Each of two pump motors in a pool cleaner sits in a dry housing behind a plate that closes its port, carries the motor and passes its heat, about 13 W, to the water flowing past; 40,000 are needed a year. From the motor's axis, the housing has a 37 mm port, a 40 x 1.5 mm O-ring round it and pilot holes for 2.9 mm screws at 19.5 mm across and 29 mm up, on all four sides, while the 215 g motor has a 13 mm boss and two M3 holes 25 mm apart. The motor's screws also hold a 39 mm plastic cap on the plate's wet side; its 32 x 1.5 mm O-ring, its shaft seals and the sealing washers under the screws' heads keep water out of the plate's bore and the motor's screw holes. On the wet side a duct with M3 screws 34 mm to either side must come off while the port stays sealed, and the water is salt or chlorinated at up to 20 kPa.

The plate has to conduct heat, stay flat on an O-ring and live in salt water. Plastic would hold the heat in, and bare aluminium would pit under the seal. I use 2 mm sheet of 316, blanked and pierced in one stroke so that holes and outline keep their places. The cap covers the plate opposite the motor, so the heat runs outward in the sheet to the water round the cap; the 2.5 mm from the edge of the motor's face to the cap's rim costs about 10 K at 13 W.

The 13.2 mm bore centres the motor on its boss. Six holes of 3.3 mm take the housing's four screws and the motor's two.

The duct's two holes are tapped M3 in the plate itself, with four turns of thread in 2 mm. That is enough for a light duct, and it means the duct comes off without touching the screws that load the O-ring.

The outline runs 4.75 mm outside the centres of the outer six holes, with its corners rounded about them. It measures 77.5 x 67.5 mm and leaves no corner to catch hair.

CAD program (FreeCAD, mm):

```python
"""Motor plate."""

import math

import FreeCAD as App
import Part
from FreeCAD import Vector

CLEAR = 3.3
PLATE_T = 2
PLATE_CORNER = 4.75
PLATE_BORE = 13.2
PLATE_SCREWS, DUCT_SCREWS = [(x, y) for x in (-19.5, 19.5) for y in (-29, 29)], [(-34, 0), (34, 0)]
MOTOR_HOLES = 25

MOTOR_SCREWS = [(-MOTOR_HOLES / 2, 0), (MOTOR_HOLES / 2, 0)]


def plate_outline():
    """The face of the motor plate, its corners rounded each about one of its six outer screws."""
    holes = sorted(PLATE_SCREWS + DUCT_SCREWS, key=lambda spot: math.atan2(spot[1], spot[0]))
    points = [Vector(x, y, 0) for x, y in holes]
    return Part.Face(Part.makePolygon(points + points[:1])).makeOffset2D(PLATE_CORNER)


def make_motor_plate():
    """Closes the housing's port. The motor's face lies on it, and the pump's inflow washes its other side round the cap and takes the motor's heat."""
    plate = plate_outline().extrude(Vector(0, 0, PLATE_T))
    holes = [Part.makeCylinder(PLATE_BORE / 2, PLATE_T)]
    for x, y in PLATE_SCREWS + MOTOR_SCREWS:
        holes.append(Part.makeCylinder(CLEAR / 2, PLATE_T, Vector(x, y, 0)))
    # Tapped M3 for the duct, which comes off with the port still sealed
    for x, y in DUCT_SCREWS:
        holes.append(Part.makeCylinder(1.5, PLATE_T, Vector(x, y, 0)))
    return plate.cut(holes)


result = make_motor_plate()
Part.show(result)
```
